A small servo motor in a robot's forearm drives the wrist through a toothed belt. Its mounting must also tension the belt. Origin: the wrist axis, on the machined seat in the forearm; x along the forearm, mm.

- Motor: 40 square flange, 30 pilot, four 3.4 holes on a 46 circle at 45°, screws from the motor's side. It hangs below the seat's plane, with its shaft pointing up and out. Nominal centre (109.8, -16), adjustable 1.5 each way along x.
- Seat: x 59 to 87, z -38.5 to 20.5, sunk 2 into the casting. M4 threads at (69, -30) and (69, 12). From x 87 to 135 is the open motor bay.
- The belt runs 16 above the seat and pulls with up to 80 N toward the wrist.

The shaft must stay square to the seat. The screws are reached from above only. 100 a year.

The motor hangs in an open bay with a seat on one side only, so the part is a flat plate that is screwed down at one end and carries the motor at the other. It is laser-cut from 5 mm 6061. Pilot and motor threads are then machined in one set-up, so the motor sits true.

Two 4.5 mm slots allow 1.5 mm each way along the forearm: slide the motor, tighten from above, and the belt is set.

The plate's end is 2 mm from the seat's wall, half a millimetre more than the travel. At the far end it reaches x 131, just past the motor's flange and still inside the bay.

Five millimetres give the M3 motor screws a full thread. Strength is no issue: 80 N at 16 mm makes 1.3 N m, and across the 45 mm of plate at the seat's edge that is about 7 MPa. The plate narrows toward the motor on its upper side.

The model, in CadQuery:

```python
"""J5 (wrist) motor plate. The brief's z is y here; z = 0 lies on the seat, and z points up out of it, away from the motor."""

import math
import cadquery as cq

CLEARANCE = {3: 3.4, 4: 4.5, 5: 5.5, 6: 6.6, 8: 9, 10: 11, 12: 13.5}
LEAD_IN = 0.5

MOTOR_100 = {"pilot": 30, "circle": 46, "screw": 3}
BELT_5 = {"pitch": 3, "driven": 20, "driving": 28, "length": 294}


def belt_centres(pitch, driven, driving, length):
    free = length - pitch * (driven + driving) / 2
    step = pitch * (driven - driving) / (2 * math.pi)
    return (free + math.sqrt(free ** 2 - 8 * step ** 2)) / 4


J5_MOTOR = (math.sqrt(belt_centres(**BELT_5) ** 2 - 16 ** 2), -16)
J5_PLATE_SCREWS = [(69, -30), (69, 12)]
J5_PLATE_T = 5


def make_j5_motor_plate():
    # corners (x, y, radius)
    corners = [(61, -37, 4), (131, -37, 3), (131, 5, 3), (90, 5, 5), (78, 19, 4), (61, 19, 4)]
    plate = cq.Workplane("XY").polyline([(x, y) for x, y, _ in corners]).close().extrude(J5_PLATE_T)
    for x, y, radius in corners:
        plate = plate.edges("|Z").edges(cq.selectors.NearestToPointSelector((x, y, J5_PLATE_T / 2))).fillet(radius)

    # slots for the plate's screws
    slots = (
        cq.Workplane("XY")
        .pushPoints(J5_PLATE_SCREWS)
        .slot2D(3 + CLEARANCE[4], CLEARANCE[4])
        .extrude(J5_PLATE_T)
    )
    plate = plate.cut(slots)

    # motor pilot, with its lead-in, and motor screws
    seat = (*J5_MOTOR, J5_PLATE_T)
    return (
        plate
        .faces(">Z").workplane(origin=seat)
        .hole(MOTOR_100["pilot"])
        .faces(">Z").edges(cq.selectors.RadiusNthSelector(-1))
        .chamfer(LEAD_IN)
        .faces(">Z").workplane(origin=seat)
        .polarArray(MOTOR_100["circle"] / 2, 45, 360, 4)
        .hole(MOTOR_100["screw"])
    )


result = make_j5_motor_plate()
```
